Please design the link between a small air cylinder and the yoke it pushes, in a heat-sealing head. There are two heads in a machine, so 400 a year.

Heights are from the yoke's upper face. The piston rod comes down on the same axis. Its 6 mm shank ends at 16 mm, and an M4 thread continues 8 mm below that. An M4 screw comes up through the yoke and stands 6 mm out of it. Two 5 mm rods pass 17.8 mm from the axis, and the cylinder's screw heads hang down to 19 mm.

The cylinder pushes with up to 100 N, several thousand times an hour, so nothing may work loose. The head is warm, and the room is clean.

Both neighbours have M4 threads on one axis, so a plain round with an M4 thread right through joins them. At 16 mm long, its ends seat on the rod's shoulder and on the yoke. The two threads take 8 and 6 mm of it, which leaves 2 mm between their tips, so both can be pulled tight.

100 N on the 8.8 mm² of an M4 thread is 11 MPa. Strength therefore doesn't set the diameter. I take 15 mm: it gives the yoke a broad seat, clears the two rods by more than 7 mm, and leaves 5.5 mm of wall for a locking screw. That is an M3 set screw 11 mm up, where it presses on the piston rod's thread. The yoke's screw and the set screw itself are held by threadlocker.

303 stainless turns well and needs no plating near the heat. The piece is turned and tapped from bar, with the cross hole tapped afterwards.

The part in CadQuery (millimetres):

```python
"""Rod joint."""

import cadquery as cq

ROD_JOINT_L = 16

joint = (
    cq.Workplane("XY")
    .circle(15 / 2)
    .extrude(ROD_JOINT_L)
    .faces("<Z or >Z")
    .edges()
    .chamfer(0.8)
    .faces(">Z")
    .workplane(origin=(0, 0, ROD_JOINT_L))
    .hole(4)
)

# break the mouths of the bore
joint = joint.edges("%CIRCLE").edges(cq.selectors.RadiusNthSelector(0)).chamfer(0.2)

# M3 tapped hole from the +Y side into the bore
tap = cq.Workplane("XZ", origin=(0, 0, 11)).circle(3 / 2).extrude(-ROD_JOINT_L / 2)

result = joint.cut(tap)
```
